- Tells a controller when a roller shaft has finished each of its six equal steps in a turn.
- Datum: the shaft's axis and the shoulder at its end.
- Shaft end: 12 mm in diameter with two flats 8 apart, standing 1 mm beyond the shoulder, tapped M5. A 15 mm washer clamps whatever sits there.
- Sensor: a light fork open toward the shaft. Its arms reach in to radius 14, and its gap ends at radius 22.5. Along the axis the gap runs from -1.9 to +3.1.
- Light must pass when the flats stand square to the line from shaft to sensor, and at every 60° from there.
- Speed 18 rpm; dry, near greased gears.
- 1,500 a year.

Light has to pass six times a turn and be blocked in between, which a flat slotted disc does. It is 40 mm in diameter, so it reaches 6 mm into the fork and stays 2.5 mm off the gap's end.

Each slot is 2 mm wide and runs from radius 13 out through the rim. It therefore lets light pass wherever the beam lies in the fork. Between slots the disc blocks only a beam inside radius 20, so check on the sensor's data sheet that its beam keeps out of the gap's last 2.5 mm. One slot points square to the flats and the rest follow at 60°, so the disc is right either way round.

Stainless sheet 1.21 mm thick is opaque, stiff and cut in one laser pass. It is thicker than the 1 mm shaft end, so the washer clamps the disc and not the shaft. In the fork it has 1.9 mm of room on each side.

The bore's flats are 8.15 apart. That lets the disc sit up to about 1° off, an error that clamping then holds constant.

The part in CadQuery (millimetres):

```python
"""Index disc."""

import cadquery as cq

PANEL = 1.21
JOURNAL = 12
POCKETS = 6
INDEX_D = 40
DISC_FLATS = 8

hole = (
    cq.Workplane("XY")
    .circle(JOURNAL / 2 + 0.1)
    .extrude(2, both=True)
    .intersect(cq.Workplane("XY").box(DISC_FLATS + 0.15, 2 * JOURNAL, 4))
)
slots = (
    cq.Workplane("XY")
    .polarArray(INDEX_D / 2, 0, 360, POCKETS)
    .slot2D(14, 2)
    .extrude(2, both=True)
)
disc = cq.Workplane("XY").circle(INDEX_D / 2).extrude(PANEL).cut(hole).cut(slots)

result = disc
```
